Two air lines and a cable, each 4 mm thick, pass down through a robot's elbow inside a shaft that spins at up to 5,400 rpm, and this part keeps them off it while they twist by 140° each way. Measured down from the top of the arm's bridge, it is bonded into a 12 mm hole 7.5 mm long, runs through the shaft's 14 mm bore, and is steadied by a ball bearing of 12 mm bore between 84.6 and 88.6 mm. Nylon bushes with a 10.8 mm shank and a 10 mm bore line both ends, the bearing must slide off downward for service, and the volume is 300 a year.

Three 4 mm lines side by side fill a circle of 8.6 mm, which passes the bushes' 10 mm bore. The bushes need an 11 mm tube bore, and the bearing allows 12 mm outside. That leaves a wall of about half a millimetre, which only a metal tube gives with enough stiffness over this length. Drawn stainless tube needs no coating that could wear off on the bearing.

The outside is ground to 11.95 mm over the full length. The same size slips through the bearing and leaves a glue gap of 0.05 mm on the diameter in the bridge. Round the tube, 1 mm stays free to the spinning bore.

It is sawn to 89.1 mm. The top is flush with the bridge, and the lower end stands 0.5 mm out of the bearing, which so sits on the tube over its full width. Both ends are deburred inside and out, since the bearing slides over the outer edge with only 0.025 mm of room all round. The bushes cover the inner edges.

The model, in build123d:

```python
"""Elbow guard tube, upright: z = 0 is its lower end, and the top of the bridge is at z = 89.1.

BRIDGE_TOP, ELBOW_OUT and the names that end in _Z are heights above the robot's foot.
"""

import math
from collections import namedtuple
from build123d import *

def outline(corners, plane=Plane.XY):
    """A face through corners (u, v), or (u, v, radius) where the corner is rounded."""
    spots = [Vector(c[0], c[1]) for c in corners]
    turns, edges = [], []
    for k, corner in enumerate(corners):
        here = spots[k]
        if len(corner) < 3 or not corner[2]:
            turns.append((here, None, here))
            continue
        back, on = (spots[k - 1] - here).normalized(), (spots[(k + 1) % len(spots)] - here).normalized()
        half = math.acos(back.dot(on)) / 2
        run = corner[2] / math.tan(half)
        turns.append((here + back * run, here + (back + on).normalized() * (corner[2] / math.sin(half) - corner[2]), here + on * run))
    for (start, middle, end), (following, _, _) in zip(turns, turns[1:] + turns[:1]):
        if middle is not None:
            edges.append(Edge.make_three_point_arc(start, middle, end))
        if (following - end).length > 1e-6:
            edges.append(Edge.make_line(end, following))
    face = Face(Wire(edges))
    return plane * (face if face.normal_at().Z > 0 else -face)


GLUE = 0.05


def ring(bore_d, d, z0, z1):
    return [(bore_d / 2, z0), (d / 2, z0), (d / 2, z1), (bore_d / 2, z1)]


def lathe_part(section, mode=Mode.ADD):
    """Revolves a half section (radius, z) about z in the part that is being built."""
    revolve(outline(section, Plane.XZ), Axis.Z, mode=mode)


BEARINGS = {"6000": (10, 26, 8), "6803": (17, 26, 5), "6804": (20, 32, 7), "686": (6, 13, 5), "6701": (12, 18, 4), "7001": (12, 28, 8)}
Gear = namedtuple("Gear", "d flange pcd screws body deep boss out_d out_z out_pcd out_screws bore in_d in_z in_pcd in_screws start mouth")
ELBOW_GEAR = Gear(80, 8, 74, 12, 64, 8.5, 66, 60, 17, 54, 16, 19, 32, -6.5, 24.5, 6, 15, 40)  # size 17, short
Belt = namedtuple("Belt", "pitch width land back tooth root groove sunk face flange")
HTD_3M = Belt(3, 9, 0.381, 0.8, 1.14, 0.85, 1.9, 0.33, 10.3, 1.2)
ELBOW_Z = 352
ELBOW_OUT = ELBOW_Z - ELBOW_GEAR.out_z
BRIDGE_TOP = 401
ELBOW_GUARD_D = BEARINGS["6701"][0] - GLUE
ELBOW_GUARD_BORE = 11
SPACER_H = 2.5
PULLEY_HALF, ROOT_BEARING_Z = HTD_3M.face / 2 + HTD_3M.flange, ELBOW_OUT - 5.1
FORE_BELT_Z = ROOT_BEARING_Z - 2 * SPACER_H - PULLEY_HALF
GUARD_BEARING_Z = FORE_BELT_Z - PULLEY_HALF + 0.2
ELBOW_GUARD_Z = GUARD_BEARING_Z - 0.5
d = ELBOW_GUARD_D
bore_d = ELBOW_GUARD_BORE
length = BRIDGE_TOP - ELBOW_GUARD_Z

with BuildPart() as tube:
    lathe_part(ring(bore_d, d, 0, length))

result = tube.part
```
